This part holds the rear end of a shelf runner in a chilled food cabinet, at the right of each opening. Datum: the opening's right side, the chamber's rear wall and its floor.

The runner can hang at seven heights. Its hook needs an opening 10 wide and 12 high, centred 59 in front of the rear wall and at 68, 122, 176, 230, 284, 338 or 425 above the floor. The hook is 0.9 thick and 11.4 high, and hangs 55 in front of the rear wall, near the opening's rear edge. It has a throat for sheet up to 1 mm and reaches 11 behind the face it hangs on. That face must stand 14 inward from the datum side.

The rear wall has 3.3 mm holes 27 inward, at 168 and 329 high. A beam crosses the front of the chamber at 458, and the part is brought in upright beneath it.

A loaded shelf puts about 52 N on this hook. The chamber is damp and washed by hand. Make 6,000 a year.

A damp chamber that is washed by hand calls for stainless 304. Sheet of 0.91 mm fits the hook's throat with play and carries 52 N easily.

The section is folded from one laser-cut blank. Its web stands 14 from the opening's side and reaches 70 forward from the rear wall, which brings the slots to the hook. The front edge turns 11 towards the side of the opening and stiffens the web next to the slots. The rear edge turns inward and lies on the wall, with two 3.3 mm holes to match those there.

Seven slots, 10 wide and 12 high, let the 11.4 mm hook pass with 0.6 to spare. The upright is 428 tall. With its foot 23 above the floor, it passes 7 below the beam. The rear flange's exposed corners have an 8 mm radius, and the edges are brushed, because hands clean around them.

The part in OpenSCAD (millimetres):

```openscad
/*
Right rear upright.

Origin on the opening's right side and the rear wall, at the part's foot, 23 above the chamber's floor.
x points to the right, y to the rear. The heights among the constants count from the room's floor,
332 below the chamber's; REAR and SLOT_Y count from the cabinet's front.
*/

$fn = 96;

SHEET = 0.91;
RIVET_HOLE = 3.3;
REAR = 595;
UPRIGHT_OUT = 14;
UPRIGHT_TOP = 783;
REAR_FOOT = 355;
REAR_D = 70;
SLOT_W = 10;
SLOT_H = 12;
SLOT_Y = [16, 536];
SLOT_Z = concat([for (k = [0:5]) 400 + 54 * k], [757]);  // the slots' middles
REAR_RIVET_OUT = 27;
REAR_RIVET_Z = [500, 661];

web = SHEET - UPRIGHT_OUT;
front = SHEET - REAR_D;
edge = -REAR_RIVET_OUT - 11;
height = UPRIGHT_TOP - REAR_FOOT;
corner_r = 8;
eps = 0.1;

function arc(centre, r, from, to, steps = $fn / 4) =
    [for (i = [0:steps]) let (a = from + (to - from) * i / steps)
        centre + r * [cos(a), sin(a)]];

// Bent sheet, with an inside bend radius of one sheet thickness
module section() {
    front_bend = [web + SHEET, front + SHEET];
    rear_bend = [-UPRIGHT_OUT - SHEET, -2 * SHEET];

    polygon(concat(
        [[-3, front]],
        arc(front_bend, SHEET, 270, 180),
        arc(rear_bend, 2 * SHEET, 0, 90),
        [[edge, 0], [edge, -SHEET]],
        arc(rear_bend, SHEET, 90, 0),
        arc(front_bend, 2 * SHEET, 180, 270),
        [[-3, -REAR_D]]
    ));
}

// What rounding takes off a lower left corner at the origin
module corner_waste() {
    difference() {
        translate([-eps, -eps]) square(corner_r + eps);
        translate([corner_r, corner_r]) circle(r = corner_r);
    }
}

module upright() {
    difference() {
        linear_extrude(height) section();

        rotate([90, 0, 0]) linear_extrude(4, center = true) {
            translate([edge, 0]) corner_waste();
            translate([edge, height]) mirror([0, 1]) corner_waste();
        }
    }
}

module shelf_slots() {
    for (z = SLOT_Z)
        translate([-UPRIGHT_OUT, SLOT_Y[1] - REAR, z - REAR_FOOT])
            cube([4, SLOT_W, SLOT_H], center = true);
}

module rivet_holes() {
    for (z = REAR_RIVET_Z)
        translate([-REAR_RIVET_OUT, 0, z - REAR_FOOT])
            rotate([90, 0, 0])
                cylinder(d = RIVET_HOLE, h = 8, center = true);
}

difference() {
    upright();
    shelf_slots();
    rivet_holes();
}
```
